The clamp of a tablet holder grips this upright on a wheelchair's tray, and the upright moves up and down with the tablet.

- Datum: the tray's top face, where the part rests at its lowest.
- Below the datum: a 6.6 mm hole through the 4 mm tray, then a 6.1 mm bore, 18 mm deep, in a block under it. The bore guides the part, also when it is raised by 30 mm; the tray's hole only clears it. The space under the block is free.
- Link: 20 mm high with a 15 mm bore, fixed to this part at 41 to 61 mm above the datum. It ties the part to a stout fixed rod beside it.
- Tablet clamp: needs 35 mm of 15 mm round above the link.
- A hand may push with 50 N at the top.
- Five a year, indoors.

Two diameters on one axis make this a turned part, in anodised 6061-T6.

The upper length is 14.94 mm thick, to suit link and tablet clamp, and 102 mm tall. That leaves 41 mm above the link, where the clamp needs 35.

A 6 mm spigot reaches 58 mm below the shoulder. Tray and block take 22 mm of it, so the rod can rise 36 mm with the whole guide still filled. The shoulder rests on the tray at the lowest setting.

The spigot is a guide, not a support. Alone, with the rod raised by 30 mm, it would see 50 N x 136 mm = 6.8 N m at the mouth of the block's bore, or about 320 MPa, over the alloy's yield. The link passes that load to the fixed rod, so the tablet should only be used with the link clamped.

Chamfers of 1 mm at the top and 0.6 mm at the spigot's tip ease assembly.

The model, in OpenSCAD:

```openscad
// Side rod.

$fn = 96;

SLIP = 0.03;  // taken off the rod's radius, so that link and tablet clamp slide on
ROD_D = 15;

// The (radius, z) corners of a turned section; a third number chamfers that corner.
function chamfered(profile) =
    let (n = len(profile))
    [
        for (k = [0 : n - 1])
            let (p = profile[k])
            each len(p) == 2
                ? [p]
                : [
                    for (q = [profile[(k + n - 1) % n], profile[(k + 1) % n]])
                        let (d = [q[0] - p[0], q[1] - p[1]])
                        [p[0], p[1]] + d * p[2] / norm(d)
                ]
    ];

module turned(profile) {
    rotate_extrude()
        polygon(chamfered(profile));
}

SIDE_ROD_SHAPE = [
    [0, -58],
    [3, -58, 0.6],
    [3, 0],
    [ROD_D / 2 - SLIP, 0, 0.5],
    [ROD_D / 2 - SLIP, 102, 1],
    [0, 102]
];

turned(SIDE_ROD_SHAPE);
```
